- Supports one end of a hospital cart's removable top and gives its fixings something to hold.
- The top is 1 mm sheet. Two M4 studs, 10 mm long, point down from it at this end, 260 mm to each side of the middle. Their nuts go on from inside the cabinet.
- Two corner posts, 25 mm square tube, stand 648 mm apart. The studs are 12 mm inward of the posts' inner faces.
- The posts end 2 mm below the underside of the top.
- People lay things on the cart: allow 20 kg on the top, half of it at each end.
- The posts are welded into a frame, so their places vary by half a millimetre or so.
- Wiped with disinfectant. 400 a year.

It has to bridge 648 mm between the posts and offer a flat shelf for the studs, and an angle does both. I bend it from 1.5 mm 304 sheet, 20 × 20 mm and 690 mm long. It overlaps each post by 21 mm for welding.

One leg lies on the posts' inner faces. The other turns inward, level with the underside of the top. With 100 N spread along it, the angle sees 100 × 648 / 8 = 8.1 N m. Its section of 155 mm³ gives 52 MPa and a sag under 1 mm.

The stud holes are 5.5 mm rather than the usual 4.5 mm for M4. That leaves 0.75 mm all round, so the top still drops on when welding has moved a post. But an M4 nut is only 7 mm across flats: it barely covers such a hole, and with the stud 0.75 mm off centre one flat only just reaches the hole's edge. So each nut goes on over a stainless M4 washer, 9 mm across and 0.8 mm thick, and I list two of them with each angle. With the stud off centre the washer still laps the hole's edge by over 0.8 mm, and it leaves over 6 mm of stud for the nut. Laser cutting makes the holes in the flat, before the bend.

The part in OpenSCAD (millimetres):

```openscad
// Cap ledge.

$fn = 96;

CART_W = 700;
SHEET = 1;
TUBE_WALL = 1.5;
ANGLE = 20;
STUD_X = 260;
STUD_IN = 12;
CLEAR_5 = 5.5;
INNER_X = CART_W / 2 - SHEET;
eps = 0.01;

function arc(centre, r, from, to) =
    let (step = sign(to - from) * 360 / $fn)
    [for (a = [from : step : to]) centre + r * [cos(a), sin(a)]];

// Section of bent sheet, with its outer corner at the origin. The inner radius is t.
module bent(t, width, drop) {
    centre = [2 * t, -2 * t];
    polygon(concat(
        [[width, 0]],
        arc(centre, 2 * t, 90, 180),
        [[0, -drop], [t, -drop]],
        arc(centre, t, 180, 90),
        [[width, -t]]
    ));
}

module ledge(length, drop = ANGLE, width = ANGLE) {
    rotate([90, 0, 90])
        linear_extrude(length, center = true)
            bent(TUBE_WALL, width, drop);
}

difference() {
    ledge(2 * INNER_X - 8);

    // wide for M4: each nut takes a 9 mm washer
    for (x = [-STUD_X, STUD_X])
        translate([x, STUD_IN, -TUBE_WALL - eps])
            cylinder(d = CLEAR_5, h = TUBE_WALL + 2 * eps);
}
```
